We have a coil spring standing on a soft rubber foot, and it needs something between the two. The spring is 60.8 mm outside, of 3.5 mm round wire, and pushes with 120 to 175 N. Your part should spread that load over the rubber and keep the spring's end roughly centred.

All sizes are on one axis, with the top of the rubber as datum. The foot is flat from 54.6 mm diameter outward. Its wall rises from the outer edge and leaves 68.2 mm inside. A fixed aluminium barrel, at most 52 mm across, passes through the middle. Nothing else holds the part; the spring keeps it down. Expect -40 to 120 °C, damp and clutch dust. 100,000 a year.

A stepped washer does both jobs. It is pressed from 0.76 mm DC01 strip in one shallow draw, pierced, and zinc plated against the damp.

The flat under the wire bears on the rubber from 54.6 to about 60.6 mm diameter, some 540 mm². At 175 N that is 0.32 MPa, where bare wire would cut a line into the foot.

Outside the wire the sheet steps up by 1.2 mm at 45°. The bend begins at 60.6 mm diameter, and the slope beyond it is a loose guide: round wire can shift about 1.3 mm before it touches the slope, and by then the coils may rest on the barrel. Friction under the load holds the end where it is set. The rim ends at 66.4 mm, 0.9 mm clear of the rubber wall. The 53.2 mm bore passes the barrel.

CAD program (FreeCAD, mm):

```python
"""Spring seat."""

import math

import FreeCAD as App
import Part
from FreeCAD import Vector

SPRING_R = 30.4
SEAT_T, SEAT_BORE_R, SEAT_R, SEAT_STEP = 0.76, 26.6, 33.2, 1.2
LOWER_BEND_R, UPPER_BEND_R = 1, 1.8  # on the upper face

# The step rises at 45 degrees; each bend has one centre for both faces
K = math.tan(math.radians(22.5))
lower_x, lower_z = SPRING_R + 0.3 - LOWER_BEND_R * K, SEAT_T + LOWER_BEND_R
upper_x, upper_z = SPRING_R + 1.5 + UPPER_BEND_R * K, SEAT_T + SEAT_STEP - UPPER_BEND_R


def bend(x, z, r):
    """Points of a bend from the flat to the slope; r < 0 lies below the centre."""
    return [
        Vector(x - r * math.sin(math.radians(a)), 0, z + r * math.cos(math.radians(a)))
        for a in (0, 22.5, 45)
    ]


lower_inner = bend(lower_x, lower_z, -LOWER_BEND_R)
lower_outer = bend(lower_x, lower_z, -(LOWER_BEND_R + SEAT_T))
upper_outer = bend(upper_x, upper_z, UPPER_BEND_R)
upper_inner = bend(upper_x, upper_z, UPPER_BEND_R - SEAT_T)

bore_top = Vector(SEAT_BORE_R, 0, SEAT_T)
bore_bottom = Vector(SEAT_BORE_R, 0, 0)
rim_top = Vector(SEAT_R, 0, SEAT_T + SEAT_STEP)
rim_bottom = Vector(SEAT_R, 0, SEAT_STEP)

# Half section of an even wall, revolved about Z
section = [
    Part.LineSegment(bore_top, lower_inner[0]),
    Part.Arc(lower_inner[0], lower_inner[1], lower_inner[2]),
    Part.LineSegment(lower_inner[2], upper_outer[2]),
    Part.Arc(upper_outer[2], upper_outer[1], upper_outer[0]),
    Part.LineSegment(upper_outer[0], rim_top),
    Part.LineSegment(rim_top, rim_bottom),
    Part.LineSegment(rim_bottom, upper_inner[0]),
    Part.Arc(upper_inner[0], upper_inner[1], upper_inner[2]),
    Part.LineSegment(upper_inner[2], lower_outer[2]),
    Part.Arc(lower_outer[2], lower_outer[1], lower_outer[0]),
    Part.LineSegment(lower_outer[0], bore_bottom),
    Part.LineSegment(bore_bottom, bore_top),
]
profile = Part.Face(Part.Wire([curve.toShape() for curve in section]))
seat = profile.revolve(Vector(0, 0, 0), Vector(0, 0, 1), 360)

result = seat
Part.show(result)
```
